A toy drone's arm swings by hand round a fixed post and must click at each end of its swing. The clicking piece slides inside the arm. All distances are in mm from the pivot axis.

- Post: 4.4 diameter, with V notches whose flanks lie 24° off the tangent and meet 1.67 from the axis. Over the post's top 1.2 each notch slopes inward, to 0.45 deeper at the very top.
- Guide in the arm: 1.92 wide, 2.5 high, ending at 6. Behind it the channel is at least 3 wide.
- Coil spring: 1.5 inside, 2.4 outside, 4.6 free length, against a wall at 11.6. In a notch it should be 4.1 long.
- The spring pushes with 6 N in a notch and 11.5 N on the plain post.
- The arm is lowered over the post, folded, with this piece already inside and in line with a notch. It must not fall out before then, and must yield as the post enters.
- It may move back 0.7 at most.
- Quantity: 800,000 a year.

It rubs on the post at up to 11.5 N each time the arm moves, so I choose acetal, which slides well without grease, and mould it.

The body is 1.8 x 2.3 mm, a free fit in the guide. Its nose is a full radius of 0.9 mm, which rests on the notch's flanks and rides out either way. Fully home, its tip is 1.75 mm from the axis. The upper and lower edges are chamfered 0.3 mm. Off the post the tip can stand 0.6 mm further in, at 1.15 mm, with its lower edge at 1.45 mm. The notch's bottom is at about 1.3 mm at the post's top, so the chamfer meets the slope there and the post can push the plunger back as the arm comes down.

A collar 2.6 mm wide can't pass the 1.92 mm guide and keeps the piece in the arm. Its back face lies at 7.5 mm, which leaves the spring its 4.1 mm. A 1.3 mm tail carries the spring and ends 0.7 mm short of the wall, so it also limits the travel.

The part in CadQuery (millimetres):

```python
"""Detent plunger. In the arm's coordinates: a round, chamfered nose, a collar that keeps it in the arm, and a tail that carries the spring."""

import cadquery as cq

POST_D = 4.4
NOTCH_DEPTH = 0.45
PLUNGER_WIDTH = 1.8
PLUNGER_HEIGHT = 2.3
PLUNGER_TRAVEL = 0.7
PLUNGER_CHAMFER = 0.3
PLUNGER_GUIDE_END = 6
PLUNGER_COLLAR = (0.9, 2.6)
PLUNGER_TAIL_D = 1.3
PLUNGER_NOSE = POST_D / 2 - NOTCH_DEPTH + PLUNGER_WIDTH / 2
SPRING_FREE = 4.6
SPRING_FITTED = 4.1
SPRING_AT = PLUNGER_GUIDE_END + PLUNGER_COLLAR[0] + SPRING_FREE - SPRING_FITTED + 0.1  # off the post, the spring lies in the arm unloaded

plunger = (
    cq.Workplane("XY")
    .moveTo(SPRING_AT, PLUNGER_WIDTH / 2)
    .lineTo(PLUNGER_NOSE, PLUNGER_WIDTH / 2)
    .threePointArc((PLUNGER_NOSE - PLUNGER_WIDTH / 2, 0), (PLUNGER_NOSE, -PLUNGER_WIDTH / 2))
    .lineTo(SPRING_AT, -PLUNGER_WIDTH / 2)
    .close()
    .extrude(PLUNGER_HEIGHT / 2, both=True)
    .faces("|Z")
    .edges("not >X")
    .chamfer(PLUNGER_CHAMFER)
)
collar = cq.Workplane("XY", origin=(SPRING_AT - PLUNGER_COLLAR[0], 0, 0)).box(
    *PLUNGER_COLLAR, PLUNGER_HEIGHT, centered=(False, True, True)
)
tail = (
    cq.Workplane("YZ", origin=(SPRING_AT, 0, 0))
    .circle(PLUNGER_TAIL_D / 2)
    .extrude(SPRING_FITTED - PLUNGER_TRAVEL)
    .faces(">X")
    .edges()
    .chamfer(0.2)
)

result = plunger.union(collar).union(tail)
```
